A robot's turning sensor head is carried on a 5 mm shaft; this part joins the two. z 0 is the top of the shaft's upper bearing.

- Bearing: inner ring 8.5 mm across, outer ring from 8.6 mm. The part also holds the inner ring down.
- The fixed coil former round the bearing reaches z 2.5.
- Shaft: 4.97 mm, up to z 24.5, with a flat 4.5 mm over the shaft and 5 mm long, centred at z 21.
- Head's spool: underside at z 6.4, 3 mm thick, 12 mm centre hole. Three countersunk M3 holes on a 22 mm circle, at 60°, 180° and 300° from the flat.
- A circuit board with a 13 mm hole has its top at z 14 and parts on it, among them plugs up to z 30, which leave a gap of 5.8 mm in line with the flat; a disc covers it from z 34. Tools reach in between them.
- 0.2 N m of drive torque; 20 N sideways at z 67 when lifted.
- The head may lean 0.2°.
- 20 a year.

The lean decides the length. With 0.03 mm of play on the shaft, a 25 mm bore lets the head tilt by 0.07°; a bore only as long as the flange would allow several times that.

I turn it from aluminium 6061-T6. Spigot, flange and bore are cut in one chucking, so the spool's seat runs true to the shaft. The nose follows in a second.

The nose is 7 mm across, so it touches only the bearing's inner ring. The 28 mm flange starts at z 3, 0.5 mm above the coil former, and is 3.4 mm thick to take three tapped M3 holes. The spool sits on it, centred by the 11.94 mm spigot.

That spigot runs on through the circuit board to z 25, which puts the M3 set screw at z 21, on the flat. It is 7 mm above the board, where a key reaches it over the board's low parts and between its plugs.

The model, in CadQuery:

```python
"""Turret hub. Its nose stands on the upper bearing's inner ring, and the spool on its flange. All holes are M3."""

import math
import cadquery as cq

SHAFT_D = 5
BEARING_W = 5
BEARING_Z = 84
BEARING_SPAN = 15
BEARING_TOP = BEARING_Z + BEARING_SPAN + BEARING_W
SPOOL_TOP = 113.4
SPOOL_WEB = 3
HEAD_HUB_D, HEAD_HUB_FLANGE, HEAD_HUB_T, HEAD_HUB_NOSE, HEAD_HUB_PCD = 12, 28, 3.4, 7, 22
HEAD_HUB_SPIGOT, HEAD_HUB_TOP, HEAD_HUB_SCREW = HEAD_HUB_D - 0.06, 129, 125  # the key passes over the board's low parts, between its plugs


def polar(r, angle):
    return r * math.cos(math.radians(angle)), r * math.sin(math.radians(angle))


def half_section(points):
    """A turned outline from (radius, z) corners, to revolve about z."""
    return cq.Workplane("XZ").polyline(points).close()


HEAD_HUB_SEAT = SPOOL_TOP - SPOOL_WEB - BEARING_TOP
HEAD_HUB_HOLES = [polar(HEAD_HUB_PCD / 2, a) for a in (60, 180, 300)]

top, under, r = HEAD_HUB_TOP - BEARING_TOP, HEAD_HUB_SEAT - HEAD_HUB_T, HEAD_HUB_SPIGOT / 2
section = half_section([
    (SHAFT_D / 2, 0), (HEAD_HUB_NOSE / 2, 0), (HEAD_HUB_NOSE / 2, under), (HEAD_HUB_FLANGE / 2, under), (HEAD_HUB_FLANGE / 2, HEAD_HUB_SEAT),
    (r, HEAD_HUB_SEAT), (r, top - 0.5), (r - 0.5, top), (SHAFT_D / 2, top)])
holes = cq.Workplane("XY").pushPoints(HEAD_HUB_HOLES).circle(1.5).extrude(top)
screw = cq.Workplane("YZ").center(0, HEAD_HUB_SCREW - BEARING_TOP).circle(1.5).extrude(HEAD_HUB_D)
hub = section.revolve(360, (0, 0, 0), (0, 1, 0)).cut(holes).cut(screw)

result = hub
```
